Please design the foot for a wrapper's steel frame, which straddles a pallet conveyor. There is one under each of the four posts, which makes 800 a year.

The post is a square tube, 120 x 120 x 4, in weldable steel. It stands upright in the middle of the foot, and its top is 2,820 above a concrete floor. The foot is held down by M16 anchors, set through it with the frame already standing, so a drill and a socket must get past the post. Each post brings down 0.9 kN. A truck or a person may push the frame sideways, which comes to 250 N at the top of each post, from any side. The hall is dry. Pallet trucks pass close by, so keep the foot within 250 mm square.

The push decides this foot: 250 N × 2.82 m = 705 N m if the post stands as a free mast. I use a laser-cut plate of 10 mm S235, 220 square, with the post welded on top.

Four 17.5 mm holes sit on a 174 square. That puts each hole's centre 27 mm outside the post's face, enough for a socket, and leaves 23 mm to the plate's edge. Two anchors on one side together hold 705 / 0.174 = 4.1 kN, about 2 kN each.

That pull bends the plate over the 27 mm from anchors to post: 109 N m on a section 220 by 10, or 30 MPa. So 10 mm is enough without ribs, which would be in the drill's way. The corners have a radius of 8, to spare wheels and shins.

The model, in CadQuery:

```python
"""Portal foot. Anchors the portal."""

import cadquery as cq

CLEAR = {3: 3.4, 4: 4.5, 5: 5.5, 6: 6.6, 8: 9, 10: 11, 12: 13.5, 16: 17.5, 20: 22}

result = (
    cq.Workplane("XY")
    .box(220, 220, 10, centered=(True, True, False))
    .edges("|Z")
    .fillet(8)
    .pushPoints([(-87, -87), (87, -87), (87, 87), (-87, 87)])
    .circle(CLEAR[16] / 2)
    .cutThruAll()
)
```
